A sheet-metal box with air valves hangs under a manipulator's arm, open side down, and this part closes it against dust and knocks. The box is 335 x 144 mm outside, with walls 116 mm deep. From the axis of the load's hook, which lies 117 mm from the box's centre along its length, four posts with M5 threads stand at 75 and 268 mm, 54 mm to either side. They end 166 mm from the box's back. A 44 mm stem on the hook's axis and a 30 mm knob shaft at 255 mm must pass through freely; the stem moves a few tenths of a millimetre as it weighs. Below the lid the stem carries the hook, 64 mm wide, which is screwed in with an M16 shank and locked by a pin. The valves are reached a few times a year. Forty needed.

The posts end 50 mm beyond the box's walls, so the lid has to be a tray and not a flat sheet. I cut it from 2 mm DC01 and fold up four sides, 60 mm deep. Resting on the posts, it laps the box's walls by 8 mm. At 340 x 149 mm outside it leaves 0.5 mm all round, enough to slip over a folded box. The corners stay open, since nothing there needs to be tight and a weld would only add work.

Four 5.5 mm holes match the posts, so four screws hold the lid. The stem gets a 48 mm hole: with 2 mm all round it can't rub and falsify the weighing. The hook is 16 mm too wide for that hole, so to take the lid off, set the load down, draw the hook's pin and unscrew the hook first. Hook and pin must both be back before anything is lifted. The knob's shaft gets 33 mm, so the setting can be changed with the lid on.

The model, in CadQuery:

```python
"""Valve lid, open side up as it hangs. The origin is the middle of its outer face; the hook's axis is at x = -117."""

import cadquery as cq

CLEAR = {4: 4.5, 5: 5.5, 6: 6.6, 8: 9, 10: 11, 12: 13.5, 16: 17.5}
SHEET_T = 2
BEND_R = 2
VALVE_BOX_X = 117
VALVE_LID = (340, 149, 60)
VALVE_POSTS = [(x, y) for x in (75, 268) for y in (-54, 54)]
REGULATOR_X = 255
CELL_NOSE_D = 44


def tray(length, width, depth):
    """A sheet folded up on four sides."""
    bend = BEND_R + SHEET_T
    sheet = cq.Workplane("XY")
    for plane, across, along in (("XZ", length, width), ("YZ", width, length)):
        out, inside = across / 2, across / 2 - SHEET_T
        fold = (
            cq.Workplane(plane)
            .moveTo(-out, depth)
            .lineTo(-out, bend)
            .tangentArcPoint((bend, -bend))
            .lineTo(out - bend, 0)
            .tangentArcPoint((bend, bend))
            .lineTo(out, depth)
            .lineTo(inside, depth)
            .lineTo(inside, bend)
            .tangentArcPoint((-BEND_R, -BEND_R))
            .lineTo(-inside + BEND_R, SHEET_T)
            .tangentArcPoint((-BEND_R, BEND_R))
            .lineTo(-inside, depth)
            .close()
            .extrude(along / 2 - bend, both=True)
        )
        sheet = sheet.add(fold) if not sheet.objects else sheet.union(fold)
    return sheet


lid = (
    tray(*VALVE_LID)
    .copyWorkplane(cq.Workplane("XY", origin=(-VALVE_BOX_X, 0, SHEET_T)))
    .pushPoints(VALVE_POSTS)
    .hole(CLEAR[5])
    .pushPoints([(0, 0)])
    .hole(CELL_NOSE_D + 4)
    .pushPoints([(REGULATOR_X, 0)])
    .hole(33)
)

result = lid
```
